Below its belt, a desk robot wears two equal panels of clothing, front and back, that must lie smoothly on a round belly.

- Heights are above the desk; radii are from the robot's vertical axis.
- Belly: radius 51.9 mm at height 47.5, 52 at 35, then curving in on a 32 mm arc to 49.9 at 23.5.
- Upper edge sewn to the vest at height 47.5, inside radius 52.3. The two panels are sewn together at the sides, each covering 180 degrees.
- A lamp in front reaches up to height 22.2, a charging opening at the rear to 22.9, and a button beside it to 23.3. All three must stay free.
- The lower edge is in full view and should look tailored.
- Handled daily, indoors.
- 60,000 panels a year.

From its widest level to the lower edge the belly loses 1.8 mm of radius, about 5.6 mm of length on each half. Cloth cut flat would pucker there, so I shape 1 mm polyester over a pad of the belly's form. Front and back are the same panel.

It runs from height 47.5 down to 24.5, which clears the charging opening by 1.6 mm, the lamp by 2.3 and the button by 1.2. Sewn cloth can easily sit 1 mm lower than drawn: from an edge at 23.5 it would then cover the top of the button by 0.8 mm and of the charging opening by 0.4. From 24.5 it still leaves the button free by 0.2 mm and the opening by 0.6. The panel follows the belly closely at the top and hangs about 1 mm off it at the lower edge, like a garment.

The bottom 2.5 mm is shaped as a hem with a small step above it. A row of 72 stitches, each 1.5 mm long and 0.2 mm proud, runs round it at a pitch of 2.5 degrees.

The part in build123d (millimetres):

```python
"""Vest skirt."""

import math
from build123d import *

draft = 1.0
waist_z = 35
cloth_t = 1.0
vest_r = 52.3
hem_r = 51.0
hem_z = 24.5  # leaves the button free even if the cloth sits 1 mm low
hem_w = 2.5
stitch_size = (1.5, 0.5)
stitch_h = 0.2
stitches = 72
belt_z = 47.5
X = Vector(1, 0, 0)
Y = Vector(0, 1, 0)
slope = lambda angle=draft: math.tan(math.radians(angle))


def block(place, size, length, taper=draft, corner=0):
    """A rib, pocket or pad of that size on the plane, that grows by its draft along the normal."""
    grow = length * slope(taper)
    with BuildPart() as part:
        for rise, more in ((0, 0), (length, grow)):
            with BuildSketch(place.offset(rise)):
                RectangleRounded(size[0] + 2 * more, size[1] + 2 * more, corner + more) if corner else Rectangle(size[0] + 2 * more, size[1] + 2 * more)
        loft(ruled=True)
    return part.part


def forward(x, y, z):
    return Plane(origin=(x, y, z), x_dir=X, z_dir=-Y)


def skirt_skin(grow, past=0):
    with BuildPart() as part:
        with BuildSketch(Plane.XZ):
            with BuildLine():
                hem = [(hem_r + grow + 0.3, hem_z), (hem_r + grow + 0.8, hem_z + hem_w), (hem_r + grow + 0.55, hem_z + hem_w + 0.3)]
                ThreePointArc(hem[-1], (vest_r + grow - 0.05, waist_z), (vest_r + grow, belt_z))
                ends = [(vest_r + grow, belt_z + past)] * bool(past) + [(0, belt_z + past), (0, hem_z - past)] + [(hem[0][0], hem_z - past)] * bool(past)
                Polyline((vest_r + grow, belt_z), *ends, *hem)
            make_face()
        revolve(axis=Axis.Z)
    return part.part


stitch = block(forward(0, -hem_r - cloth_t - 0.4, hem_z + hem_w - 0.6), stitch_size, 0.3 + stitch_h, 0)
with BuildPart() as part:
    add(skirt_skin(cloth_t))
    add(skirt_skin(0, 1), mode=Mode.SUBTRACT)
    split(bisect_by=Plane.XZ)
    add([stitch.moved(Rot(0, 0, (k + 0.5) * 180 / stitches - 90)) for k in range(stitches)])

result = part.part
```
